A robot's elbow reducer has a flange with plain holes only, and we can reach its screws just from the arm's side. I need the part on the far side that the screws pull against.

Measure z from the flange's seat on the arm. The flange is 133 across and ends at z = 16; above it the case is 104 across, up to z = 30. Twelve M5 screws on a 118 circle come through and end at z = 28.5, at 0, 75, 90, 105, 180, 195, 210, 240, 270, 300, 330 and 345°. A 5 mm dowel at 120° on that circle ends at z = 22. The arm's boss, 142 across, ends at z = 15.

The next link turns past at z = 33, and stop lugs begin at 75 mm radius. The joint's peak torque is 571 N m. The place is open to dust and spatter. 400 a year.

Twelve loose nuts could not be held from the arm's side, so one tapped ring replaces them. At peak torque each screw has to hold 571 / 0.059 / 12 = 0.8 kN by friction, which needs firm preload and so good threads. I choose steel C45, turned from tube, drilled, tapped and painted.

The ring is 15 mm thick, from z = 16 to 31. The screws get 12.5 mm of thread, two and a half diameters, and 2 mm stay free to the turning link. The 104.6 bore slips over the case.

The outside is 142 mm, flush with the arm's boss, and 4 mm inside the stop lugs. The boss ends 1 mm below the ring, so the whole clamping force goes into the flange. A reamed hole takes the dowel and keeps the threads in line with the screws while the ring can't be seen. Both rims have 0.8 mm chamfers.

CAD program (OpenSCAD, mm):

```openscad
// U clamp ring.

$fn = 192;
eps = 0.01;

// Catalogue sizes of a cycloidal reducer, along its axis from the case's mounting face toward the motor.
RV25_PILOT = 104;
RV25_STEP = 16;  // length of the pilot, and of the flange
RV25_CASE_CIRCLE = 118;
RV25_CASE_SCREW = 5;
RV25_FACE = 38;
RV25_DOWEL = 5;  // in the case's flange: diameter
RV25_DOWEL_ANGLE = 120;
CARRIER_SEAT = 5;

U_BOSS_R = 71;
U_CASE_ANGLES = [0, 15, 30, 60, 90, 120, 150, 165, 180, 255, 270, 285];

U_RING_TOP = RV25_FACE - CARRIER_SEAT - 2;
U_RING_EDGE = 0.8;

// A turned ring about z, with its four rims chamfered.
module ring(bore, outside, z0, z1, edge) {
    r0 = bore / 2;
    r1 = outside / 2;
    rotate_extrude()
        polygon([
            [r0 + edge, z0], [r1 - edge, z0],
            [r1, z0 + edge], [r1, z1 - edge],
            [r1 - edge, z1], [r0 + edge, z1],
            [r0, z1 - edge], [r0, z0 + edge]
        ]);
}

// A hole through the ring, on the case's circle.
module case_hole(angle, d) {
    rotate([0, 0, angle])
        translate([RV25_CASE_CIRCLE / 2, 0, RV25_STEP - 1])
            cylinder(d = d, h = U_RING_TOP - RV25_STEP + 1 + eps);
}

difference() {
    ring(RV25_PILOT + 0.6, 2 * U_BOSS_R, RV25_STEP, U_RING_TOP, U_RING_EDGE);

    // case screws
    for (a = U_CASE_ANGLES)
        case_hole(-a, RV25_CASE_SCREW);

    // dowel
    case_hole(RV25_DOWEL_ANGLE, RV25_DOWEL);
}
```
